This lid closes a dry 64 x 171 mm tub on an outdoor robot and carries a cradle, 31.6 mm wide and centred 5 mm left, that tilts 70 degrees on a 10 mm shaft in flanged 12 mm bushes, the right one sealed by an O-ring on the shaft. From the middle of the tub's front edge, at lid level, the shaft lies 58 mm back and 17.5 up; a gear sector of 31 mm outer radius and 4.8 mm width on its right end meets a pinion 38 mm back and 17.1 down, on a 46 x 31 x 22 mm gearbox with four M3 threads in its output face, 6 mm ahead and 27 behind the pinion, ±9 mm in height. A knock puts up to 6 N m on the shaft, a 44 x 34 mm circuit board hangs below, rain must stay out of gears and tub, and 200 are needed a year. The lid lies on a foam gasket. Five 2.9 mm and three 3.5 mm screws hold it to posts in the tub, and two M5 thumb screws pass through lid and tub and hold both on the robot; the program lists their places.

Shaft and pinion must keep their distance under load, so one piece holds both. Cheeks, gear case and motor wall point in different directions, which suits printing in PA12 at this volume.

- **Cheeks.** They are 9 mm thick and 34 mm apart, which leaves 1.2 mm beside the cradle for each bush's flange. The bush seats are finished after printing.
- **Gear case.** The right cheek is also its inner wall. The case is closed above the lid, where the O-ring seals the shaft's passage, and opens only into the dry tub. A 10 mm hole opposite the shaft gives access to the sector's screw, and a plug closes it.
- **Motor wall.** It is 4 mm thick and hangs under the right cheek, close to the mesh. 6 N m at the sector's 30 mm pitch radius is 200 N on the teeth, so a short path matters. The wall still flexes, and the mesh needs testing under load.
- **Feet.** Raised pads take longer screws into the tub, against the cradle's tipping moment: before and behind the pivot on the left, and behind it on the right, where an ordinary lid screw holds the front.
- **Board.** Two short posts under the lid hold it.

The part in CadQuery (millimetres):

```python
"""Tilt deck. The tilt module's lid: above it the pivot's left cheek and the gear case, which is the right one, and below it the gearmotor's wall.

Seen from the front, x runs right from the tub's middle, y back and z up. The tub's front edge is at y = 42, and the lid's underside, from which the brief measures heights, at z = 78.5.
"""

import math
import cadquery as cq

CLEAR = {2.2: 2.5, 2.5: 2.9, 3: 3.4, 3.5: 3.9, 4: 4.5, 5: 5.5, 6: 6.6}  # clearance holes
PILOT = {2.2: 1.7, 2.9: 2.3, 3.5: 2.8}  # holes for thread-forming screws
MODULE_W, MODULE_FRONT, MODULE_REAR, MODULE_TOP, MODULE_WALL, LID_T = 64, 42, 213, 78.5, 2, 2.5
LID_TOP = MODULE_TOP + LID_T
THUMB_SCREWS, THUMB_SEAT = ((21, 54), (-21, 206.5)), LID_TOP + 2
LID_SCREWS = [(way * x, y) for way, y in ((1, MODULE_FRONT + 5), (-1, MODULE_REAR - 5)) for x in (-27, 7)] + [(27, 62.5)]
FOOT_SCREWS = ((-26.5, 67), (-26.5, 125), (26.5, 134))
FOOT_TOP = LID_TOP + 2
FOOT_END = 5
PIVOT = (100, 96)
BUSH_X = (-22, 12)
BUSH_L = 9
BUSH_D = 12
CHEEK_R = 12
MODULE_M = 1
SECTOR_TEETH = 60
PINION_TEETH = 20
MESH_ANGLE = 240
GEAR_CASE_X, GEAR_CASE = (18.5, MODULE_W / 2), ((65.5, LID_TOP), (65.5, 109, 4), (105.3, 109, 8), (123.4, LID_TOP))
GEAR_ROOM_X, GEAR_ROOM = (BUSH_X[1] + BUSH_L, 29.6), ((67.5, MODULE_TOP - 1.5), (67.5, 107, 2), (104.2, 107, 6), (123.5, MODULE_TOP - 1.5))
CASE_PLUG_D = 10
CENTRES = MODULE_M * (SECTOR_TEETH + PINION_TEETH) / 2
PINION_AT = (PIVOT[0] + CENTRES * math.cos(math.radians(MESH_ANGLE)), PIVOT[1] + CENTRES * math.sin(math.radians(MESH_ANGLE)))
WORM_BOX, WORM_BOX_X, WORM_NOSE, WORM_SCREWS = (46, 31, 22), 9.5, 15, [(y, z) for y in (-6, 27) for z in (-9, 9)]
WORM_WALL_T, WORM_WALL_BORE = 4, 8  # the gearbox is screwed by its output face to a wall under the right cheek, close to the mesh
TILT_BOARD_Y = 179
TILT_BOARD_GAP = 4
TILT_BOARD_SCREWS = ((-18, -13), (18, 13))


def rods(places, z, d, height):
    """Upright cylinders that start at height z."""
    return cq.Workplane("XY", origin=(0, 0, z)).pushPoints(places).circle(d / 2).extrude(height)


def side_plane(x):
    return cq.Workplane("YZ", origin=(x, 0, 0))


def gear_block(span, corners):
    """A block across span in x, its two upper corners (y, z, radius) rounded."""
    return (
        side_plane(span[0])
        .polyline([c[:2] for c in corners]).close()
        .extrude(span[1] - span[0])
        .edges("|X and >Z").edges("<Y").fillet(corners[1][2])
        .edges("|X and >Z").edges(">Y").fillet(corners[2][2])
    )


def module_lid():
    lid = (
        cq.Workplane("XY", origin=(0, (MODULE_FRONT + MODULE_REAR) / 2, MODULE_TOP))
        .box(MODULE_W, MODULE_REAR - MODULE_FRONT, LID_T, centered=(True, True, False))
        .edges("|Z").fillet(4)
        .union(rods(THUMB_SCREWS, LID_TOP, 9.5, THUMB_SEAT - LID_TOP))
    )
    for d, places in ((CLEAR[3], LID_SCREWS), (CLEAR[5], THUMB_SCREWS)):
        lid = lid.cut(rods(places, MODULE_TOP, d, THUMB_SEAT - MODULE_TOP))
    return lid


(y, z), (motor_y, motor_z) = PIVOT, PINION_AT
wall_end = motor_y + WORM_BOX[0] - WORM_NOSE
front, rear, case_rear = FOOT_SCREWS[0][1] - FOOT_END, FOOT_SCREWS[1][1] + FOOT_END, FOOT_SCREWS[2][1] + FOOT_END

piece = module_lid()
for x in (BUSH_X[0] - BUSH_L, BUSH_X[1]):
    cheek = (
        side_plane(x)
        .polyline([
            (front + 2 * FOOT_END, LID_TOP),
            (y + CHEEK_R + 6, LID_TOP),
            (y + CHEEK_R - 1, z + 3),
            (y - CHEEK_R + 4, z + 7.5),
            (front + 2 * FOOT_END, FOOT_TOP),
        ]).close()
        .extrude(BUSH_L)
    )
    piece = piece.union(cheek).union(side_plane(x).pushPoints([PIVOT]).circle(CHEEK_R).extrude(BUSH_L))
for x, start, end in ((FOOT_SCREWS[0][0], front, rear), (FOOT_SCREWS[2][0], y, case_rear)):
    foot = cq.Workplane("XY", origin=(x, (start + end) / 2, LID_TOP)).box(
        BUSH_L, end - start, FOOT_TOP - LID_TOP, centered=(True, True, False)
    )
    piece = piece.union(foot)

piece = piece.union(gear_block(GEAR_CASE_X, GEAR_CASE)).cut(gear_block(GEAR_ROOM_X, GEAR_ROOM))
piece = piece.cut(side_plane(GEAR_ROOM_X[0]).pushPoints([PIVOT]).circle(BUSH_D / 2).extrude(-MODULE_W))
piece = piece.cut(side_plane(GEAR_ROOM_X[1]).pushPoints([PIVOT]).circle(CASE_PLUG_D / 2).extrude(MODULE_WALL + 1))
piece = piece.cut(rods(FOOT_SCREWS, MODULE_TOP, CLEAR[3.5], FOOT_TOP - MODULE_TOP))

worm_wall = (
    side_plane(WORM_BOX_X)
    .polyline([
        (motor_y - WORM_NOSE, MODULE_TOP),
        (motor_y - WORM_NOSE, motor_z - 14),
        (wall_end, motor_z - 14),
        (wall_end, motor_z + 7),
        (wall_end + 10, MODULE_TOP),
    ]).close()
    .extrude(WORM_WALL_T)
    .edges("|X and <Z").fillet(4)
    .cut(
        side_plane(WORM_BOX_X)
        .pushPoints([(motor_y + u, motor_z + v) for u, v in WORM_SCREWS]).circle(CLEAR[3] / 2)
        .extrude(WORM_WALL_T)
    )
    .cut(side_plane(WORM_BOX_X).pushPoints([PINION_AT]).circle(WORM_WALL_BORE / 2).extrude(WORM_WALL_T))
)
piece = piece.union(worm_wall)

board_posts = [(-u, TILT_BOARD_Y + v) for u, v in TILT_BOARD_SCREWS]
piece = piece.union(rods(board_posts, MODULE_TOP - TILT_BOARD_GAP, 5.5, TILT_BOARD_GAP))
piece = piece.cut(rods(board_posts, MODULE_TOP - TILT_BOARD_GAP, PILOT[2.2], 5.5))

result = piece
```
